The upper-arm tube of an exoskeleton and the spur behind it meet in a welded T. I want a strap across their inboard faces that holds the corner together if the weld cracks.

Both tubes are 38 mm deep with 1 mm aluminium walls, and their inboard faces are flush, with the weld between them dressed level. Measure back from the arm tube's front edge and up from the spur's centre line. The arm tube has 4.1 mm holes 19 mm back, 16 mm above and below the line. The spur has one 136 mm back, on the line. The arm tube's top, with its plug in, is 29 mm up. The spur's flat face ends 152.7 mm back.

In the plane of the faces, the load bends the frame by 5 N m at the corner and 8 N m at the spur's hole. The wearer's sleeve passes close by, so keep it within 5 mm of the tubes, fixings included, with no sharp corners. Twenty a year, left and right.

If the weld did nothing, the spur's end would bear on the arm tube's edge 19 mm off the line of the rear rivet. The 8 N m would then pull that rivet with 8 / 0.019 = 420 N. On a 4 mm rivet in 1 mm sheet this is 105 MPa of bearing pressure. One millimetre is therefore enough, and it stays close to the tubes beside the sleeve.

The faces are flush, so the piece is flat and fits either arm without a bend. Laser cutting gives the outline and the three 4.1 mm holes.

It is 58 mm high at the arm tube, which puts its top edge level with the tube's top and leaves 13 mm from each front hole's centre to the edge. It is 151 mm long and stops just short of the end of the spur's face. From 60 mm back, the lower edge rises to meet the spur's lower edge.

The rear corners have a 4 mm radius and the front ones 1 mm. 5052 sheet is anodised against wear and sweat.

The model, in FreeCAD:

```python
"""Arm bracket. A gusset over the weld between arm tube and spur; x runs backward from the tube's front face, y up the arm."""

import FreeCAD as App
import Part
from FreeCAD import Vector

RIVET_HOLE = 4.1
TUBE_W = 38
BRACKET_T = 1
FLANGE_R = 4
ARM_BRACKET_W, ARM_RIVET_PITCH = 58, 32
ARM_BRACKET_L, ARM_BRACKET_TAPER, SPUR_RIVET_Y = 151, 60, 136  # its lower edge rises to the spur's from the second of these on
ARM_RIVETS = [k * ARM_RIVET_PITCH / 2 for k in (-1, 1)]
ARM_BRACKET_RIVETS = [*[(TUBE_W / 2, up) for up in ARM_RIVETS], (SPUR_RIVET_Y, 0)]


def upright_edges(shape, x):
    """The plate's corner edges at x."""
    return [e for e in shape.Edges if abs(e.CenterOfMass.x - x) < 1e-4 and abs(e.CenterOfMass.z - BRACKET_T / 2) < 1e-4]


half = ARM_BRACKET_W / 2
points = [(0, -half), (ARM_BRACKET_TAPER, -half), (ARM_BRACKET_L, -TUBE_W / 2), (ARM_BRACKET_L, half), (0, half)]
outline = Part.makePolygon([Vector(x, y, 0) for x, y in points + points[:1]])
part = Part.Face(outline).extrude(Vector(0, 0, BRACKET_T))
part = part.makeFillet(1, upright_edges(part, 0))
part = part.makeFillet(FLANGE_R, upright_edges(part, ARM_BRACKET_L))
for x, y in ARM_BRACKET_RIVETS:
    part = part.cut(Part.makeCylinder(RIVET_HOLE / 2, BRACKET_T + 2, Vector(x, y, -1)))

result = part
Part.show(result)
```
